- Lines the cable passage up the middle of a robot's turning gearbox and keeps its oil away from the cables.
- Datum: the flat seat under the gearbox, z upward. The sleeve rests there on a ring face of 110 to 130 mm diameter.
- It is held still in a 130 mm bore of the gearbox's fixed part, and put in from below.
- The turning part has a 118 mm hole from z 169 up, and a lip seal for a 110 mm shaft at z 183 to 195, changed from above.
- Turning speed 100°/s, back and forth over a full turn.
- Oil stands outside the sleeve, below the seal; its foot must be tight too.
- Inside runs a 34 mm cable bundle that twists.
- 300 a year.

Three diameters do three jobs. The 28 mm collar at the foot is 130.09 mm across and is pressed into its bore. A groove, 4 mm wide and 125.2 mm at its floor, takes a 3 mm O-ring that seals the foot. Above it the sleeve is 112 mm, to pass the 118 mm hole. Next comes the seal's track, 110 mm across, from z 177 to 197, and a taper ends the sleeve at z 203.

The lip rubs at only 0.1 m/s, but always on the same line. I therefore turn the sleeve from C45 tube, which can be induction-hardened on the track and then ground. A new seal slides on from above, lip first, and a plain 2 mm chamfer at the top may cut that lip: it stands at 45° and ends at 106 mm, where a 110 mm seal wants 30° at most and an end of 104.5 mm. The top is therefore a taper 6 mm long down to 104.5 mm, which stands at 25° and is rounded to a 2 mm radius where it meets the track, clear of the seal's upper face at z 195. The bore's chamfer at that end is only 1 mm, which leaves a rim 1.25 mm wide.

The bore is 100 mm, so a 34 mm bundle can twist without rubbing, and the wall is still 5 mm at the track.

The model, in build123d:

```python
"""Cable sleeve."""

from functools import cache
from typing import NamedTuple
from build123d import *

TURNED_PRESS = 0.09


class Steps(NamedTuple):
    """A turned shape: (diameter, up to z) outside and inside, from z = start; every outer corner is chamfered."""
    outside: list
    inside: list = []
    start: float = 0
    edge: float = 0.5

    def side(self, steps, sign):
        points, z0 = [], self.start
        for k, (d, z1) in enumerate(steps):
            r, e = d / 2, self.edge
            proud = [min(sign * (d - steps[n][0]) / 2, e) if 0 <= n < len(steps) else e for n in (k - 1, k + 1)]
            points += [(r - sign * proud[0], z0), (r, z0 + e)] if proud[0] > 0 else [(r, z0)]
            points += [(r, z1 - e), (r - sign * proud[1], z1)] if proud[1] > 0 else [(r, z1)]
            z0 = z1
        return list(dict.fromkeys((round(r, 4), z) for r, z in points))

    @property
    def end(self):
        return self.outside[-1][1]

    @property
    def outer(self):
        return self.side(self.outside, 1)

    @property
    def inner(self):
        return self.side(self.inside, -1) or [(0, self.start), (0, self.end)]

    @property
    def profile(self):
        return self.outer + self.inner[::-1]


NOSE_SEAL, TAIL_SEAL, WRIST_SEAL = SHAFT_SEALS = (190, 220, 15), (110, 130, 12), (80, 100, 7)  # DIN 3760
BASE_SEAT_Z = 205
CARRIER_1_BORE = 130
FLOOR_Z = 400
SLEEVE_COLLAR, SLEEVE_LENGTH, SLEEVE_TRACK = 28, FLOOR_Z + 8 - BASE_SEAT_Z, 26
CABLE_SLEEVE = Steps([(CARRIER_1_BORE + TURNED_PRESS, SLEEVE_COLLAR), (TAIL_SEAL[0] + 2, SLEEVE_LENGTH - SLEEVE_TRACK), (TAIL_SEAL[0], SLEEVE_LENGTH)], [(100, SLEEVE_LENGTH)], edge=2)
COLLAR_GROOVE = (125.2, 4, 18)
SEAL_TAPER = (104.5, 6, 2)  # a new seal's lip slides on over it: diameter at the top, length, rounding into the track
RIM_CHAMFER = 1  # in the bore at the top, small enough to leave a rim inside the taper


def outline(points):
    """The face inside corners (x, y) or (x, y, blend radius)."""
    with BuildSketch(mode=Mode.PRIVATE) as sketch:
        with BuildLine():
            Polyline(*[p[:2] for p in points], close=True)
        make_face()
        for x, y, radius in (p for p in points if len(p) == 3):
            fillet(sketch.vertices().sort_by_distance((x, y, 0))[0], radius)
    return sketch.face()


def turned(profile, place=Location()):
    """A profile of (radius, z) corners revolved about the place's Z."""
    with BuildPart(mode=Mode.PRIVATE) as part:
        revolve(Plane.XZ * outline(profile), Axis.Z)
    return place * part.part


def rod(d, z0, z1, place=Location(), bore=0):
    return turned([(bore / 2, z0), (d / 2, z0), (d / 2, z1), (bore / 2, z1)], place)


def cut(*shapes):
    add(list(shapes), mode=Mode.SUBTRACT)


@cache
def make_cable_sleeve():
    d, width, z = COLLAR_GROOVE
    top_d, length, rounding = SEAL_TAPER
    bore_r = CABLE_SLEEVE.inside[-1][0] / 2
    # the last two points of each side are its plain chamfer at the top
    outer = CABLE_SLEEVE.outer[:-2] + [(TAIL_SEAL[0] / 2, SLEEVE_LENGTH - length, rounding), (top_d / 2, SLEEVE_LENGTH)]
    inner = CABLE_SLEEVE.inner[:-2] + [(bore_r, SLEEVE_LENGTH - RIM_CHAMFER), (bore_r + RIM_CHAMFER, SLEEVE_LENGTH)]
    with BuildPart() as part:
        add(turned(outer + inner[::-1]))
        cut(rod(CARRIER_1_BORE + 1, z, z + width, bore=d))
    return part.part


result = make_cable_sleeve()
```
